Under the main circuit board of a floor pedal lies a bare run of painted steel base, and a trimmed lead or a loose clipping could short against it. This part keeps the two apart. With x measured rearward from the board's front edge and y from its middle, the board covers x 0 to 70 mm and y ±90 mm, 5.3 mm above the base; a steel flange 1.5 mm thick covers the base from x 60 mm on. On the flange, at x 65.5 mm and y 0, a bare steel nut reaches 3 mm above the base and the end of its screw 4.1 mm; the nearest lead is 3.9 mm from the screw's axis. Screw heads under the board come down to 2.5 mm above the base. The circuit runs at 9 V, indoors. One goes in each of 4,000 units a year.

At 9 V any sound film insulates, so toughness against sharp lead ends decides. I use 0.25 mm polyester with adhesive, die cut and stuck to the base. It takes a tenth of the 2.5 mm left under the screw heads.

The sheet is 58 x 184 mm. Laid from the board's front edge, it ends 2 mm short of the flange, so it lies flat and does not ride up on the steel. Across, it reaches 2 mm past the board at each end. The corners are rounded to 3 mm against peeling.

The strip above the flange stays uncovered. The leads of the parts there have to be trimmed to 1.5 mm below the board, which leaves 2.3 mm to the flange and 0.8 mm to the level of the nut's top. The screw's end comes within 1.2 mm of the board, but no lead stands over it. The sheet does not stop a loose clipping from shorting there, so all clippings have to be cleared out before the base goes on. Both need checking at inspection.

CAD program (FreeCAD, mm):

```python
"""Insulator. The origin is the middle of its underside, which lies on the base 29 mm behind the board's front edge, at y 0."""

import FreeCAD as App
import Part
from FreeCAD import Vector

INSULATOR, INSULATOR_T, INSULATOR_R = (58, 184), 0.25, 3

length, width = INSULATOR
plate = Part.makeBox(length, width, INSULATOR_T, Vector(-length / 2, -width / 2, 0))
corners = [
    e for e in plate.Edges
    if abs(e.Vertexes[0].Z - e.Vertexes[1].Z) > INSULATOR_T / 2
]
result = plate.makeFillet(INSULATOR_R, corners)

Part.show(result)
```
